Through the middle of a robot's slewing joint runs a fixed tube. Inside it rise 18 cables and air lines, a bundle 67 mm across that twists by up to 180° either way. Outside it is gear grease, which must not reach them.

Heights are from the tube's lower end. It is held in a flange with a 79.85 mm bore, from 0 to 25 mm. Above that, turning parts leave an 84 mm bore round it. A radial shaft seal 80 x 110 x 10 sits from 227 to 237 mm and turns round the tube at up to 16 rpm. The turning deck's upper face is at 258 mm, with an 88 mm opening. We build 3,000 a year.

The bundle and the turning bore leave only 17 mm on the diameter for wall and clearances. The seal sets 80 mm outside, which clears the 84 mm bore by 2 mm, and I take 68 mm inside. The wall is 6 mm.

The material is S235 tube, turned and then ground outside to h11 for the seal's lip. At 16 rpm the lip slides at only 0.07 m/s, so I leave the surface soft. Ground to 79.9 mm, the tube is 0.05 mm tight in its flange and needs no screws of its own. h11 alone would let it come out at 79.81 mm, which is loose there, so I hold the ground size to ±0.015 mm. With the flange's bore held as closely, the fit stays 0.02 to 0.08 mm tight.

It is 272 mm long and stands 14 mm above the deck, so cables bend over its still rim and not over the turning edge of the opening. Both inner mouths have a 4 mm radius, since the bundle rubs there at every twist. The upper outside edge has 1.5 mm, which helps the seal over it. The surface is oiled.

The part in build123d (millimetres):

```python
"""Cable tube. Ground to h11 for the lip seal, and within that to ±0.015 mm for its flange, with its mouths rounded for the harness.
Its lower end, from which the brief measures heights, lies at z = 120."""

import math
from build123d import *

SEAT_Z = 130
TUBE_D = 80
TUBE_GROUND = 79.9
TUBE_WALL = 6
TUBE_Z = (SEAT_Z - 10, 392)
TUBE_EDGES = (4, 1.5)


def polar(r, angle, at=(0, 0)):
    return at[0] + r * math.cos(math.radians(angle)), at[1] + r * math.sin(math.radians(angle))


ADD = Mode.ADD
UNIT = dict(X=Vector(1, 0, 0), Y=Vector(0, 1, 0), Z=Vector(0, 0, 1))


def point(axis, level, at=(0, 0)):
    return Vector({"X": (level, *at), "Y": (at[0], level, at[1]), "Z": (*at, level)}[axis[-1]])


def facing(axis, level, at=(0, 0), turn=0):
    """A place whose z runs along the signed axis; its x is the first sketch direction, turned toward the second."""
    return Plane(point(axis, level, at), point(axis, 0, polar(1, turn)), UNIT[axis[1]] * (1 if axis[0] == "+" else -1)).location


def outline(points, r=0):
    """A face through the points; a third number is that corner's radius."""
    face = Face(Wire.make_polygon([(p[0], p[1], 0) for p in points]))
    for p in points:
        if radius := p[2] if len(p) > 2 else r:
            face = face.fillet_2d(radius, [min(face.vertices(), key=lambda v: math.hypot(v.X - p[0], v.Y - p[1]))])
    return face if face.normal_at().Z > 0 else -face


def revolved(axis, points, at=(0, 0), mode=ADD, seam=0):
    """Revolves an outline of (radius, level) or (radius, level, corner radius) about the axis."""
    solid = Solid.revolve(Plane.XZ.location * outline(points), 360, Axis.Z)
    add(facing("+" + axis, 0, at, seam) * solid, mode=mode)


(low, high), (mouth, rim), inner, outer = TUBE_Z, TUBE_EDGES, TUBE_D / 2 - TUBE_WALL, TUBE_GROUND / 2
with BuildPart() as part:
    revolved("Z", [(inner, low, mouth), (outer, low), (outer, high, rim), (inner, high, mouth)])

result = part.part
```
